- Turns a rotating screw into travel of a machine carriage: 565 N held, 280 N at 40 mm/s, both ways.
- Datum: the flange's outer face, z = 0, toward the motor.
- Carriage bracket: seat at z = 8, bore 22 H7, M4 screws on a 32 mm circle at 45, 90, 135, 225, 270 and 315°. Room 42 mm across, 30 over two flats.
- Screw: 12 mm, 4 mm lead, right hand. Balls of 2.381 mm on a 12.3 mm circle, three closed circuits.
- Ball deflectors: round plugs of 8.09 mm, pressed in from inside at z = 12.17, 17.5 and 22.83, at -12, 108 and 228°.
- A wiper of 15.4 × 4 mm in each end, held by a radial M3 set screw at the middle of its width.
- Greased through an M6 nipple.
- Length: up to 37 mm.
- Dusty air; 20,000 a year.

The ball track must be hard and the drilled flange tough, which calls for 16MnCr5: turned, milled and drilled soft, then carburised, ground on barrel and seat, and lapped in the groove.

The groove is a gothic arch of 1.3 mm radius with 45° contact, so one nut takes thrust both ways. Outside it 3.6 mm of wall remains in the 21.99 mm barrel. The 12.3 mm bore clears the screw by 0.15 mm.

Three 8 mm windows take the deflectors, with 0.09 mm of press. The 35 mm length also holds a wiper recess at each end, 15.5 mm wide and 4.5 deep. The set screws sit 2.5 mm from the end faces. The one in the flange is reached through a 3.5 mm hole from the flat.

The 4 mm grease way from the rim reaches 1.5 mm past the wiper, so the grease reaches the bore. Where barrel and flange meet, a shallow groove and a ring in the seat give the grinding wheel room.

CAD program (CadQuery, mm):

```python
"""Nut body."""

import math
import cadquery as cq

M3 = 3.0
LEAD_IN = 0.3
LEAD = 4.0
BALL_D, BALL_CIRCLE_D = 2.381, 12.3  # 3/32 inch balls
ARCH_R, CONTACT_ANGLE = 1.3, 45.0
BALL_PLAY = 0.005  # on each flank, 0.03 along the axis in all; set by the grade of balls that is loaded
FLANK_ANGLE = 55.0
NUT_L, BARREL_D, NUT_BORE = 35.0, 21.99, 12.3  # barrel 22 g6
FLANGE_D, FLANGE_AF, FLANGE_T = 42.0, 30.0, 8.0
FLANGE_PCD, FLANGE_HOLE_D, FLANGE_HOLE_ANGLES = 32.0, 4.5, (45, 90, 135, 225, 270, 315)
NUT_CHAMFER = 0.5
RELIEF_W, RELIEF_DEPTH = 1.1, 0.2
SEAT_RELIEF_D, SEAT_RELIEF_DEPTH, RUN_OUT_ANGLE = 24.5, 0.1, 3.0  # a ring in the flange's seat; its rim slopes as the insert's edge does
RECESS_D, RECESS_DEPTH = 15.5, 4.5
SET_SCREW_AT = 2.5
SET_SCREW_ANGLE = 180.0
SET_HOLE_D, SET_HOLE_DEPTH = 3.5, 3.5
PORT_ANGLE, PORT_D, PORT_DEPTH, PORT_DRILLED, OIL_HOLE_D = 292.5, 6.0, 6.0, 8.0, 4.0  # M6 grease port
WINDOW_D, WINDOW_ANGLE = 8.0, 108.0
CIRCUITS = 3
BALL_R = BALL_CIRCLE_D / 2
ARCH_SHIFT = (ARCH_R - BALL_D / 2 - BALL_PLAY) * math.sin(math.radians(CONTACT_ANGLE))
HELIX_STRETCH = math.hypot(1, LEAD / (math.pi * BALL_CIRCLE_D))  # the arch is true across the helix, and wider along the axis
WINDOWS = [(NUT_L / 2 + k * LEAD * (1 + 1 / CIRCUITS), WINDOW_ANGLE + k * 360 / CIRCUITS) for k in (-1, 0, 1)]
NUT_GROOVE_Z = (NUT_L / 2 + LEAD / 2 - LEAD * WINDOW_ANGLE / 360) % LEAD  # where the groove crosses the nut's +x


def tan(degrees):
    return math.tan(math.radians(degrees))


def polar(r, degrees):
    return r * math.cos(math.radians(degrees)), r * math.sin(math.radians(degrees))


def radial(degrees, z, r=0.0):
    """A workplane at radius r and height z that looks outward."""
    return cq.Workplane(cq.Plane(origin=(*polar(r, degrees), z), xDir=(0, 0, 1), normal=(*polar(1, degrees), 0)))


def turned(points):
    """A solid of revolution about z from (radius, z) corners."""
    return cq.Workplane("XZ").polyline(points).close().revolve(360, (0, 0), (0, 1))


def drill_point(d):
    return d / 2 / tan(59)


def drilled(d, depth):
    """A blind hole from z = 0 down, with the drill's point."""
    return turned([(0, 0), (d / 2, 0), (d / 2, -depth), (0, -depth - drill_point(d))])


def helical(section):
    """Sweeps a section (x the radius, y along the axis) one turn up the right-hand helix that starts on +x at z = 0."""
    return section.sweep(cq.Wire.makeHelix(LEAD, LEAD, BALL_R), isFrenet=True)


def arch_point(degrees, outward):
    """A point (radius, z) of the groove's upper flank, so many degrees from the bottom; outward is 1 in the nut, -1 on the screw."""
    depth, width = polar(ARCH_R, degrees)
    return BALL_R + outward * (depth - ARCH_SHIFT), (width - ARCH_SHIFT) * HELIX_STRETCH


ARCH_APEX = math.degrees(math.asin(ARCH_SHIFT / ARCH_R))


def flank_z(r, outward):
    """Half the width of the groove at radius r, on the straight flank that follows the arch."""
    foot_r, foot_z = arch_point(FLANK_ANGLE, outward)
    return foot_z + outward * (foot_r - r) / tan(FLANK_ANGLE)


def nut_groove():
    inside = NUT_BORE / 2 - 0.3
    apex, middle, foot = [arch_point(a, 1) for a in (ARCH_APEX, 30, FLANK_ANGLE)]
    return (
        cq.Workplane("XZ")
        .moveTo(*apex)
        .threePointArc(middle, foot)
        .lineTo(inside, flank_z(inside, 1))
        .lineTo(inside, -flank_z(inside, 1))
        .lineTo(foot[0], -foot[1])
        .threePointArc((middle[0], -middle[1]), apex)
        .close()
    )


def nut_profile():
    """Corners (radius, z) of the turned nut; z = 0 is the flange's outer face."""
    flange, barrel, recess, c = FLANGE_D / 2, BARREL_D / 2, RECESS_D / 2, NUT_CHAMFER
    relief, sunk = SEAT_RELIEF_D / 2, FLANGE_T - SEAT_RELIEF_DEPTH
    return [(recess + LEAD_IN, 0), (flange - c, 0), (flange, c), (flange, FLANGE_T - c), (flange - c, FLANGE_T),
            (relief + SEAT_RELIEF_DEPTH / tan(RUN_OUT_ANGLE), FLANGE_T), (relief, sunk), (barrel - RELIEF_DEPTH, sunk),
            (barrel - RELIEF_DEPTH, FLANGE_T + RELIEF_W), (barrel, FLANGE_T + RELIEF_W), (barrel, NUT_L - c), (barrel - c, NUT_L),
            (recess + LEAD_IN, NUT_L), (recess, NUT_L - LEAD_IN), (recess, NUT_L - RECESS_DEPTH), (NUT_BORE / 2, NUT_L - RECESS_DEPTH),
            (NUT_BORE / 2, RECESS_DEPTH), (recess, RECESS_DEPTH), (recess, LEAD_IN)]


groove_turn = helical(nut_groove()).val()
grooves = (
    cq.Workplane("XY")
    .pushPoints([(0, 0, NUT_GROOVE_Z + LEAD * k) for k in range(-1, round(NUT_L / LEAD) - 1)])
    .eachpoint(lambda loc: groove_turn.moved(loc))
)

hole_r = FLANGE_HOLE_D / 2
flange_hole = turned(
    [(0, 0), (hole_r + LEAD_IN, 0), (hole_r, LEAD_IN), (hole_r, FLANGE_T + 1), (0, FLANGE_T + 1)]
).val()
flange_holes = (
    cq.Workplane("XY")
    .pushPoints([polar(FLANGE_PCD / 2, a) for a in FLANGE_HOLE_ANGLES])
    .eachpoint(lambda loc: flange_hole.moved(loc))
)

nut = (
    turned(nut_profile())
    .cut(grooves)
    .intersect(cq.Workplane("XY").box(FLANGE_AF, 2 * FLANGE_D, 3 * NUT_L))
    .cut(flange_holes)
)

for z, angle in WINDOWS:
    nut = nut.cut(radial(angle, z).circle(WINDOW_D / 2).extrude(BARREL_D))

# set screws, one through the barrel and one through the flange
barrel_screw = radial(SET_SCREW_ANGLE, NUT_L - SET_SCREW_AT, BARREL_D / 2)
nut = nut.copyWorkplane(barrel_screw).cskHole(M3, SET_HOLE_D, 90, BARREL_D / 2)
flange_screw = radial(SET_SCREW_ANGLE, SET_SCREW_AT, FLANGE_AF / 2)
nut = nut.copyWorkplane(flange_screw).hole(M3, FLANGE_AF / 2)
nut = nut.cut(cq.Workplane(obj=drilled(SET_HOLE_D, SET_HOLE_DEPTH).val().moved(flange_screw.plane.location)))

# grease port
port = radial(PORT_ANGLE, FLANGE_T / 2, FLANGE_D / 2)
nut = nut.copyWorkplane(port).cboreHole(OIL_HOLE_D, PORT_D, PORT_DEPTH, FLANGE_D / 2)
nut = nut.cut(cq.Workplane(obj=drilled(PORT_D - 1, PORT_DRILLED).val().moved(port.plane.location)))

result = nut
```
